Under each finger of a gripper the head's slot is open to the side, and dirt could reach the mechanism. This part closes the opening. Datum: the axis of an M4 set screw that crosses the slot from the front cheek.

- The slot is 12.8 mm wide. The head's outer face is 4 mm outward, and the floor is 4 mm below.
- The cheeks are bare over 7.4 mm inward from the outer face and 10.4 mm up from the floor, less a 4 mm corner at 45° at the inner top. Beyond that, a wear sheet 0.3 mm thick lines each cheek.
- The finger's pivot is 2.5 mm inward and 13 mm up. Its hub has a radius of 6.3 mm, and with the finger shut its root slopes down and inward at 46.5° from level.
- The set screw is tightened to 0.3 N·m only. The part must stay in if the screw slackens a little.
- It goes in last, from outside, on either side of the gripper.
- 12,000 a year.

A small block of constant section, needed 12,000 times a year, is simple to make as slices of an extrusion. It is 6061-T6, sawn, faced at both ends and anodised.

The section is 7 × 10 mm, flush with the head's outer face and resting on the floor. Its top stays 0.7 mm below the lowest point of the finger's hub. A 4 mm slope on the inner top corner follows the finger's root, about 1 mm away.

The length is 12.65 mm. That leaves 0.15 mm of play for sliding it in. The screw then pushes the block against the rear cheek, and at only 0.3 N·m it hardly spreads the cheeks.

Each end has a spot 4.3 mm wide and 2 mm deep. The screw's end sits in it, so a slack screw still holds the block. With a spot at both ends, the same piece fits left and right.

CAD program (build123d, mm):

```python
"""Side cover. Shuts the head's slot under a finger; the same piece serves both sides."""

from build123d import *

EDGE = 0.3  # broken edges
WIDTH = 58
BODY_H = 69
FINGER_W = 12
SHEET_T = 0.3
END_PLAY = 0.2  # of a finger between the wear sheets
SLOT_W = FINGER_W + 2 * SHEET_T + END_PLAY
GRUB_X, GRUB_Z = 25, 73  # the face set screws, which clamp the side covers
COVER_T, COVER_H, COVER_SLOPE, COVER_R = 7, 10, 4, 0.5
COVER_L = SLOT_W - 0.15
COVER_SPOT_D, COVER_SPOT_DEEP = 4.3, 2  # takes the face set screw's end, so that a slack one still holds the cover
HANGING = (Align.CENTER, Align.CENTER, Align.MAX)
SIDES = (-1, 1)


def mouth(at, outward):
    """Where a hole starts, on a face that looks toward outward."""
    return Plane(at, z_dir=outward).location


def cover_corners():
    """About the face set screw's axis; +x is the outside. The slope clears the finger's root."""
    out, low = WIDTH / 2 - GRUB_X, BODY_H - GRUB_Z
    back, top = out - COVER_T, low + COVER_H
    return [(out, low), (out, top), (back + COVER_SLOPE, top), (back, top - COVER_SLOPE), (back, low)]


def cover_profile():
    with BuildSketch() as profile:
        Polygon(*cover_corners(), align=None)
        fillet(profile.vertices(), COVER_R)
    return profile.sketch


with BuildPart() as cover:
    with BuildSketch():
        Polygon(*cover_corners(), align=None)
    extrude(amount=COVER_L / 2, both=True)
    chamfer(cover.edges().filter_by(Plane.XY), EDGE)
    extrude(cover_profile(), COVER_L / 2, both=True, mode=Mode.INTERSECT)
    with Locations(*[mouth((0, 0, s * COVER_L / 2), (0, 0, s)) for s in SIDES]):
        Cylinder(COVER_SPOT_D / 2, COVER_SPOT_DEEP, align=HANGING, mode=Mode.SUBTRACT)

result = cover.part
```
